A lifting arm's base has four sliding legs, and each needs a guide inside the deck. The leg is a 50 mm square tube that moves along the deck's diagonal. All positions here are from the deck's centre. The guide lies between a 12 mm floor and a 10 mm top plate, 60 mm apart, whose corners end at 534 mm. With the leg right out, its inner end is at 400 mm and its foot, at 1,115 mm, pushes up with 3.3 kN. An M8 stop screw comes down through the top plate at 505 mm and has to reach the leg's upper wall. An 8 mm locking pin at 470 mm passes right through guide and leg. The legs are moved by hand, indoors, and some play is acceptable because the feet are levelled afterwards. Yearly need: 240.

Standard 60 × 60 × 4 mm square tube suits this without machining the inside: it fills the gap between the plates and leaves 52 mm for the 50 mm leg. I saw it to run from 60 to 532 mm, so the mouth is almost at the deck's edge and supports the leg as far out as it can.

The load is sharper than the foot force suggests. With 132 mm of leg left inside, 3.3 kN at 583 mm from the mouth gives 3.3 × 583 / 132 = 15 kN on the lower wall and 18 kN on the upper one. A 4 mm wall alone would bow, but both walls lie against the deck plates. S235 is enough.

The stop screw gets an 11 mm hole in the upper wall only. The locking pin gets 9 mm through both walls, so that it doesn't jam when the deck's hole is slightly off.

CAD program (build123d, mm):

```python
"""Outrigger guide."""

from build123d import *

CLEAR = {4: 4.5, 5: 5.5, 6: 6.6, 8: 9, 10: 11, 12: 13.5, 16: 17.5, 20: 22}
GUIDE, GUIDE_WALL, GUIDE_FROM, GUIDE_TO, TUBE_R = 60, 4, 60, 532, 6
LEG_STOP_AT = 505
LEG_PIN_AT = 470


def box_section(width, height, wall, radius, plane):
    with BuildSketch(plane) as sketch:
        RectangleRounded(width, height, radius)
        RectangleRounded(width - 2 * wall, height - 2 * wall, radius - wall, mode=Mode.SUBTRACT)
    return sketch.sketch


def holes(spots, diameter):
    with Locations(*spots):
        Hole(diameter / 2)


with BuildPart() as piece:
    extrude(box_section(GUIDE, GUIDE, GUIDE_WALL, TUBE_R, Plane.YZ.offset(GUIDE_FROM)), GUIDE_TO - GUIDE_FROM)
    with Locations((LEG_STOP_AT, 0, GUIDE / 2)):
        Hole(CLEAR[10] / 2, 2 * GUIDE_WALL)
    holes([(LEG_PIN_AT, 0)], CLEAR[8])

result = piece.part
```
